To stop a hoe from drifting sideways, a free-rolling blade runs in the soil on each side of its frame. The axle is 184 mm above the soil in normal work, and the blade should cut at least 65 mm deep to find grip. It bolts to a hub with a 62 mm pilot, 5 mm long, a flange 124 mm across and four M10 threads on a 96 mm circle. Nothing may reach further than 270 mm from the axle, or it fouls the folding frame. The soil pushes sideways with 450 N at 230 mm from the axle, and stones and sand wear the edge. We need 120 a year.

Grip sideways comes from a flat face in the soil, so the disc is flat and not dished. A diameter of 520 mm puts the edge 260 mm from the axle, which cuts 76 mm deep and stays inside the 270 mm limit.

Wear steel of 450 HB keeps its edge in sand and needs no hardening afterwards. At 5 mm it is also stiff enough. Beyond the flange the side load bends it with 450 × (230 − 62) = 75.6 N m. Even if only a strip as wide as the flange carried this, the stress would be 75,600 / 517 = 146 MPa.

The outline, the 62.4 mm centre hole and four 11 mm bolt holes are cut by laser. The centre hole locates the disc on the pilot, so the bolts only clamp. The rim is then ground at 20 degrees on one side, a bevel nearly 14 mm wide, which leaves the other face flat to bear against the soil. Paint protects it until first use.

CAD program (build123d, mm):

```python
"""Disc."""

import math
from build123d import *

CLEAR = {4: 4.5, 5: 5.5, 6: 6.6, 8: 9, 10: 11, 12: 13, 16: 17, 20: 20.5}  # holes for bolts
DISC_D = 520
DISC_T = 5
DISC_BEVEL = 20
HUB_PILOT = (62, 5)
HUB_PCD = 96
Z = Vector(0, 0, 1)
UP = (Align.CENTER, Align.CENTER, Align.MIN)


def polar(length, degrees):
    return length * math.cos(math.radians(degrees)), length * math.sin(math.radians(degrees))


def outline(*corners):
    """A polygon; a corner's third number is its radius."""
    with BuildSketch() as sketch:
        with BuildLine():
            Polyline([corner[:2] for corner in corners], close=True)
        make_face()
        for x, y, radius in (corner for corner in corners if corner[2:]):
            fillet(sketch.vertices().sort_by_distance((x, y))[0], radius)
    return sketch.sketch


def half(*corners):
    """Half a section through the z axis, to revolve."""
    with BuildSketch(Plane.XZ) as sketch:
        add(outline(*corners))
    return sketch.sketch


def peg(at, axis, d, length, mode=Mode.ADD):
    with Locations(Plane(at, z_dir=axis)):
        Cylinder(d / 2, length, align=UP, mode=mode)


def bore(at, axis, d, length):
    peg(at, axis, d, length, Mode.SUBTRACT)


def hub_bolts():
    return [polar(HUB_PCD / 2, 45 + 90 * k) for k in range(4)]


rise = DISC_T / math.tan(math.radians(DISC_BEVEL))
with BuildPart() as part:
    revolve(half((HUB_PILOT[0] / 2 + 0.2, 0), (DISC_D / 2, 0), (DISC_D / 2 - rise, DISC_T), (HUB_PILOT[0] / 2 + 0.2, DISC_T)), Axis.Z)
    for x, y in hub_bolts():
        bore((x, y, 0), Z, CLEAR[10], DISC_T)

result = part.part
```
